Wheel centre for a magnetic carriage that crawls over steel plate at walking-pace or less. A rubber tyre is cured directly onto it.
- Axle: 10 mm journal with a 3 x 3 x 8 mm parallel key centred 5.2 mm from the bearing's outer face, which is the datum.
- That bearing is 10 x 26 x 8 mm. Its inner ring is about 15 mm across at the face; the hub locates against this ring and must not touch the outer one.
- An M8 washer and dome nut hold the hub on. The journal ends at 10.5 mm, and the thread starts at 13 mm, after an undercut.
- Tyre: 70 mm outside, 20 mm wide, between 5 and 25 mm from the datum.
- Load: up to 250 N on one wheel, and up to 6 N m, at which the tyre slips. The guides push sideways.
- The tyre must not walk off the rim.
- 1,600 a year.

The hub is turned from 6061 bar, so bore, boss and rim run true to each other; the keyway is broached afterwards.

A boss of 14.8 mm, 5 mm long, touches only the bearing's inner ring and brings the rim out to where the tyre belongs. The bore is 11 mm long, half a millimetre more than the journal, so the nut clamps the hub and not the axle's shoulder. At 6 N m the key presses with 1200 N on about 6 mm², or 200 MPa, which the aluminium takes.

The rim is 58 mm across and leaves 6 mm of rubber. A groove 6 mm wide and 1.5 mm deep runs round its middle. The rubber flows into it during curing and is locked against side thrust. The groove does not stop the tyre turning on a smooth rim. There 6 N m is 207 N, which under a load of 250 N needs a friction of 0.83; the tyre slips on the plate at 0.69, so an unbonded tyre could turn on the rim first. The tyre is therefore bonded: once the keyway is broached and the hub degreased, the whole 20 mm width of the rim, groove included, is grit-blasted and coated with a primer that bonds this rubber to aluminium, and the tyre is cured onto it. Over some 3600 mm² the 207 N is a shear of 0.06 MPa, and a sound bond of this kind carries 1 MPa or more. Bore and boss are masked meanwhile, so that neither grit nor primer spoils the fit on the journal or the seat against the bearing. The outer face is dished down to the web, which saves weight and sinks most of the nut inside the wheel.

The model, in build123d:

```python
"""Wheel hub."""

from build123d import *

UP = (0, 0, 1)
LEAD_IN = 0.5
KEY = 3
KEY_WAY = {2: 1, 3: 1.4}
JOURNAL_D = 10
TYRE_W = 20
RIM_D = 58
HUB_BOSS = 5
HUB_BOSS_D = 14.8
HUB_WEB = 11


def slab(x0, x1, y0, y1, z0, z1, r=0, mode=Mode.ADD):
    """A block between the given faces, its upright corners rounded by r."""
    with BuildSketch(Plane.XY.offset(z0)) as plan:
        with Locations(((x0 + x1) / 2, (y0 + y1) / 2)):
            RectangleRounded(x1 - x0, y1 - y0, r) if r else Rectangle(x1 - x0, y1 - y0)
    extrude(plan.sketch, z1 - z0, dir=UP, mode=mode)


def outline(corners):
    """A face through corners (x, y) or (x, y, radius)."""
    with BuildSketch() as shape:
        with BuildLine():
            Polyline(*[c[:2] for c in corners], close=True)
        make_face()
        for x, y, *r in corners:
            if r:
                fillet(shape.vertices().sort_by_distance((x, y, 0))[0], r[0])
    face = shape.sketch.face()
    return face if face.normal_at().Z > 0 else -face


def turned(corners, mode=Mode.ADD):
    """Revolves a half section of corners (radius, z) about z."""
    revolve(Plane.XZ * outline(corners), Axis.Z, mode=mode)


def keyway(r, z0, z1, width=KEY):
    slab(0, r + KEY_WAY[width], -width / 2, width / 2, z0, z1, mode=Mode.SUBTRACT)


TYRE_GROOVE = (HUB_BOSS + 7, HUB_BOSS + TYRE_W - 7, 1.5)  # locks the tyre against side thrust; the rim is grit-blasted and primed over its whole width, and that bond keeps the tyre from turning

r, face, (g0, g1, deep) = RIM_D / 2, HUB_BOSS + TYRE_W, TYRE_GROOVE
bore = JOURNAL_D / 2
with BuildPart() as hub:
    turned([(bore + LEAD_IN, 0), (HUB_BOSS_D / 2, 0), (HUB_BOSS_D / 2, HUB_BOSS), (r, HUB_BOSS), (r, g0), (r - deep, g0), (r - deep, g1), (r, g1), (r, face),
            (r - 3, face), (r - 4, face - 5), (11, HUB_WEB), (bore, HUB_WEB), (bore, LEAD_IN)])
    keyway(JOURNAL_D / 2, 0, face)

result = hub.part
```
